- Seals the joint between a motor's cast rear bracket and its encoder cover against dust.
- The cover stops metal to metal on the bracket, which leaves a gap of 0.8 mm all round.
- Datum: motor axis. The bracket's face is 79.35 mm square, with notched corners that leave flats of about 51.4 mm.
- A round spigot of 71.9 mm on the bracket stands up inside the joint.
- Four round metal lands, 6.4 mm across, bridge the gap at (20.5, 34.5) and quarter turns.
- Between its screw bosses the cover has a rim 2.5 mm wide, which runs inward from an outside 80 mm square.
- The bracket's face has 7.5 mm bolt recesses at (34.5, 20.5) and quarter turns.
- About 80 °C, some grease; opened only for service.
- 10,000 a year.

With the gap fixed by metal, thickness alone sets the squeeze. A 1 mm sheet in 0.8 mm is pressed by 20%, however hard the screws are tightened. NBR stands the heat and the grease, and a flat outline can be cut from sheet with a die. It has to be a machined die: the holes clear the lands by only 0.15 mm all round, and a steel-rule die strays by 0.25 mm or more.

The outside is 79.2 mm square and follows the notches, so the edge as cut lies just inside the bracket's face. Pressed, it swells about 0.2 mm past that face, which does no harm. The 72 mm opening slips over the spigot, which centres the gasket while the cover goes on. That leaves a band 3.6 mm wide at the middle of each flat. The cover's rim presses the outer 2.1 mm of it, and only 1.35 mm beside the bolt recesses, which is enough against dust.

Holes of 6.7 mm clear the lands, so no rubber gets trapped under the metal stops. The thin spot is inside each land, where 0.8 mm of rubber remains beside the opening. The spigot backs it there, but it needs care in handling.

The model, in FreeCAD:

```python
"""Cover gasket."""

import FreeCAD as App
import Part
from FreeCAD import Vector

FRAME = 80
FLAT = 52  # between two corner notches
NOTCH_R = 6
LOBE_R = 2.5
TIE_AT = (34.5, 20.5)
DOWEL_AT = TIE_AT[::-1]
COVER_GASKET_T = 1
GASKET_INSET = 0.4
COVER_REGISTER_D = 72
LAND_HOLE = 6.7


def quartered(x, y):
    """A point and its three copies, a quarter turn apart."""
    return [(x, y), (-y, x), (-x, -y), (y, -x)]


COVER_SCREWS = quartered(*DOWEL_AT)


def upright_edges(shape, height):
    """The upright edges, from the innermost to the outermost."""
    edges = [e for e in shape.Edges if e.BoundBox.ZLength > height / 2]
    return sorted(edges, key=lambda e: e.CenterOfMass.Length)


def frame_plate(thickness, inset=0):
    """The square of the frame, notched at the corners for the mounting bolts."""
    length = FRAME - 2 * inset
    width = FLAT - 2 * inset
    plate = Part.makeBox(length, width, thickness, Vector(-length / 2, -width / 2, 0))
    plate = plate.fuse(
        Part.makeBox(width, length, thickness, Vector(-width / 2, -length / 2, 0))
    ).removeSplitter()
    plate = plate.makeFillet(NOTCH_R + inset, upright_edges(plate, thickness)[:4])
    return plate.makeFillet(LOBE_R, upright_edges(plate, thickness)[-8:])


gasket = frame_plate(COVER_GASKET_T, GASKET_INSET)
gasket = gasket.cut(Part.makeCylinder(COVER_REGISTER_D / 2, COVER_GASKET_T))
for x, y in COVER_SCREWS:
    gasket = gasket.cut(Part.makeCylinder(LAND_HOLE / 2, COVER_GASKET_T, Vector(x, y, 0)))

result = gasket
Part.show(result)
```
